This plate is the floor of a round indoor robot's base (inside radius 247 mm), its underside 86 mm above ground, where hands may reach; 1,500 a year. From the base centre, front −y, it takes two walls (M5 at (±88,−122/−55/55/130), 4 mm dowels at (±88,−102/110)), arm pivots (M5 at (±127,−81/−59), dowels at (±127,−91/−49); up to 550 N each), rear castors (M10 at (±102,160); 390 N each when tipped back, up to 17 mm off the stem), a nose roller (M5 at (±24,−226.5/−209.5)), and M4 screws at (±62,−226), (±160,−169), (±25,216) and (±45,150). Wheels (x 165–215, y ±83), arms (x 112–142, y ±23), brakes (x 147–165, y ±42), castor blocks (x 90–142, y −169 to −139), motor leads at (±88,0) and drivers for 14 mm screw heads at (±154,−105/126) must pass, and the battery above (x ±71, y −150 to 110) needs air.

Everything that touches the floor meets here, so position matters more than strength. I laser-cut a disc of 243 mm radius from 4 mm S235, which leaves 4 mm to the shell.

At a rear castor, 390 N acts up to 50 mm from the nearest wall screw. On a strip 60 mm wide that gives about 120 MPa. The same 4 mm holds more than five turns of M4, so the M4 screws need no nuts.

The dowel holes are reamed to 3.98 mm for a press fit; they fix the walls and the direction of the wheels. The side openings follow wheel, brake and arm, but a tongue is left to carry each pivot. The castor blocks get windows with 3 mm spare at each end and 5 mm at each side. Drivers pass through 18 mm holes. Two 80 x 85 mm windows let air to the battery.

The lower edges of outline and windows are chamfered 0.4 mm for the hands, then the plate is powder coated, with the dowel holes and M4 threads plugged: the coat would spoil the press fit and clog the threads.

The part in CadQuery (millimetres):

```python
"""Bottom plate."""

import cadquery as cq

SIDES = (1, -1)


def both(points):
    """The points and their mirror images in x."""
    return [(side * x, *rest) for side in SIDES for x, *rest in points]


def grid(dx, dy, x=0, y=0):
    """The corners of a dx by dy rectangle about x, y."""
    return [(x + i * dx / 2, y + j * dy / 2) for i in SIDES for j in SIDES]


BASE_R = 250
CLEAR = {3: 3.4, 4: 4.5, 5: 5.5, 6: 6.6, 10: 10.5}  # clearance holes
DOWEL_PRESS = 3.98
PLATE_R, PLATE_Z, PLATE_T, PLATE_CHAMFER = 243, 86, 4, 0.4
POSTS, DRIVER_WAY_D = both([(154, -105), (154, 126)]), 18
BAY_X = 72
FLANGE = 26
WALL_FEET = both([(BAY_X + 16, y) for y in (-122, -55, 55, 130)])
WALL_DOWELS = both([(BAY_X + 16, y) for y in (-102, 110)])
BATTERY_Y = -20
CHOCK_SCREWS = both([(45, 150)])
MOTOR_WAY = 40
LUGS = both([(62, 226), (160, 169)])
DOCK_FEET = both([(25, 216)])
WHEEL_D, WHEEL_W, WHEEL_X = 165, 50, 190
AXLE_Z = WHEEL_D / 2
ARM_X = 127
ARM_W = 30
PIVOT_Y = -70
CLEVIS_PITCH = 22
PIVOT_CLEVIS_L = 56
PIVOT_DOWEL_PITCH = 42
CASTOR_X = 102
CASTOR_FRONT = -154
CASTOR_REAR = 160
REAR_CASTORS = both([(CASTOR_X, CASTOR_REAR)])
BLOCK_W = 30
BLOCK_ENDS = (-12, ARM_X + ARM_W / 2 - CASTOR_X)
ROLLER_Y = -218
ROLLER_HOLES = (48, 17)
ROLLER_SCREWS = grid(*ROLLER_HOLES, 0, ROLLER_Y)


def rounded(corners):
    """A cutter as thick as the plate inside the corners (x, y, radius)."""
    body = level.polyline([(x, y) for x, y, _ in corners]).close().extrude(PLATE_T)
    for x, y, radius in corners:
        if radius:
            corner = cq.selectors.NearestToPointSelector((x, y, PLATE_Z + PLATE_T / 2))
            body = body.edges("|Z").edges(corner).fillet(radius)
    return body


def clevis_screws(y, pitch=CLEVIS_PITCH):
    return both([(ARM_X, y + end * pitch / 2) for end in SIDES])


FRONT_SCREWS, PIVOT_DOWELS = [(x, -y) for x, y in LUGS], clevis_screws(PIVOT_Y, PIVOT_DOWEL_PITCH)

level = cq.Workplane("XY", origin=(0, 0, PLATE_Z))

arm_x, wheel_x, arm_y, wheel_y = BAY_X + FLANGE + 4, WHEEL_X - WHEEL_W / 2 - 4, 52, AXLE_Z + 9
seat_x, seat_y = ARM_X + ARM_W / 2 + 1, PIVOT_Y + PIVOT_CLEVIS_L / 2 + 4  # a tongue carries the pivot clevis
rear = [(BAY_X + 5, MOTOR_WAY / 2, 8), (arm_x, MOTOR_WAY / 2, 5), (arm_x, arm_y, 10), (wheel_x, arm_y, 5), (wheel_x, wheel_y, 10), (BASE_R, wheel_y, 0)]
front = [(x, -y, r) for x, y, r in rear]
front[2:3] = [(arm_x, seat_y, 5), (seat_x, seat_y, 3), (seat_x, -arm_y, 3)]
wheel_way = rounded(rear + front[::-1])  # room for motor lead, arm and wheel

# air for the battery
battery_air = (
    level.pushPoints([(0, BATTERY_Y + side * 115 / 2) for side in SIDES])
    .rect(80, 85)
    .extrude(PLATE_T)
    .edges("|Z")
    .fillet(15)
)

# the castor blocks swing here
castor_way = (
    level.pushPoints(both([(CASTOR_X + sum(BLOCK_ENDS) / 2, CASTOR_FRONT)]))
    .rect(BLOCK_ENDS[1] - BLOCK_ENDS[0] + 6, BLOCK_W + 10)
    .extrude(PLATE_T)
    .edges("|Z")
    .fillet(4)
)

plate = (
    level.circle(PLATE_R)
    .extrude(PLATE_T)
    .cut(wheel_way)
    .cut(wheel_way.mirror("YZ"))
    .cut(battery_air)
    .cut(castor_way)
)
plate = plate.faces("<Z").edges().chamfer(PLATE_CHAMFER)  # a hand under the skirt meets these edges

result = (
    plate.faces(">Z")
    .workplane(origin=(0, 0, 0))
    .pushPoints(REAR_CASTORS)
    .hole(CLEAR[10])
    .pushPoints(ROLLER_SCREWS + WALL_FEET + clevis_screws(PIVOT_Y))
    .hole(CLEAR[5])
    .pushPoints(POSTS)
    .hole(DRIVER_WAY_D)  # a driver reaches the screws above the plate through these
    .pushPoints(FRONT_SCREWS + DOCK_FEET + CHOCK_SCREWS)
    .hole(4)
    .pushPoints(PIVOT_DOWELS + WALL_DOWELS)
    .hole(DOWEL_PRESS)
)
```
